Where a servo's three-core lead leaves the case, this piece keeps water out at IP67 and takes the tugs on the lead. Measured from the lead's axis at the outer face, it fills a notch 7 mm wide in a 1.25 mm plastic wall, from 1.7 mm below the axis up to the open rim at 3.4 mm; along that rim runs a gasket gland 0.65 mm deep behind a lip 0.45 mm thick, which must continue unbroken across the notch. Behind the wall and 0.1 mm clear of it, a spigot of the middle case reaches down to 2 mm above the axis. The cores are 1.4 mm each and can be parted and bonded, no more than about 2.5 mm may stand outside the wall, and the yearly need is 20,000.

A flat lead leaks between its cores, so each core gets a hole of its own: 1.3 mm for a 1.4 mm core, at a pitch of 1.8 mm. Half a millimetre of rubber stays between holes, and bonding the cores makes the piece the strain relief too.

NBR, moulded with three core pins on a slide, suits the squeeze. The neck is 7.4 mm wide in the 7 mm notch and 0.2 mm over size at the foot. Its top copies the wall: a step carries the gland across, 0.1 mm above the gland's floor so that the gasket is pressed harder there, and a 0.45 mm strip continues the lip.

Flanges 0.7 mm thick and 8.4 mm wide, inside and outside the wall, stop it being pulled through. They end 1.6 mm above the axis, so the inner one stays 0.4 mm below the spigot. A tapered nose supports the cores to 2.5 mm outside.

CAD program (FreeCAD, mm):

```python
"""Grommet."""

import FreeCAD as App
import Part
from FreeCAD import Vector

BAND_BOTTOM = 11.2
WALL = 1.25
LIP = 0.45
GLAND_DEPTH = 0.65
CORE_D = 1.4
LEAD_Z, GROMMET_NECK, GROMMET_FOOT, GROMMET_SQUEEZE = 7.8, 7, 1.7, 0.2
GROMMET_FLANGE, GROMMET_NOSE, GROMMET_BROW = 0.7, 2.5, 1.6
CORE_HOLE, CORE_PITCH = 1.3, 1.8  # the parted cores are gripped and bonded one by one: seal and strain relief


def core_ways():
    return [
        Part.makeCylinder(CORE_HOLE / 2, 2 * GROMMET_NOSE, Vector(x, -GROMMET_NOSE, 0), Vector(0, 1, 0))
        for x in (-CORE_PITCH, 0, CORE_PITCH)
    ]


def flange(y):
    length = GROMMET_NECK + 2 * GROMMET_FLANGE
    height = GROMMET_BROW + GROMMET_FOOT + GROMMET_FLANGE
    plate = Part.makeBox(length, GROMMET_FLANGE, height, Vector(-length / 2, y, GROMMET_BROW - height))
    corners = [e for e in plate.Edges if e.BoundBox.YLength > GROMMET_FLANGE / 2]
    return plate.makeFillet(0.5, corners)


def slot(y, half):
    a, b = Vector(-CORE_PITCH, y, half), Vector(CORE_PITCH, y, half)
    c, d = Vector(CORE_PITCH, y, -half), Vector(-CORE_PITCH, y, -half)
    return Part.Wire([
        Part.LineSegment(a, b).toShape(),
        Part.Arc(b, Vector(CORE_PITCH + half, y, 0), c).toShape(),
        Part.LineSegment(c, d).toShape(),
        Part.Arc(d, Vector(-CORE_PITCH - half, y, 0), a).toShape(),
    ])


width, foot, seam = GROMMET_NECK + 2 * GROMMET_SQUEEZE, GROMMET_FOOT + GROMMET_SQUEEZE, BAND_BOTTOM - LEAD_Z

# the neck carries the cover's gland and lip across the notch
neck = Part.makeBox(width, WALL, foot + seam - GLAND_DEPTH + GROMMET_SQUEEZE / 2, Vector(-width / 2, -WALL, -foot))
lip = Part.makeBox(width, LIP, foot + seam, Vector(-width / 2, -LIP, -foot))

nose = Part.makeLoft([slot(GROMMET_FLANGE, GROMMET_BROW - 0.1), slot(GROMMET_NOSE, CORE_D)], True, True)

grommet = neck.multiFuse([lip, flange(0), flange(-WALL - GROMMET_FLANGE), nose]).removeSplitter()
grommet = grommet.cut(core_ways()).removeSplitter()

result = grommet
Part.show(result)
```
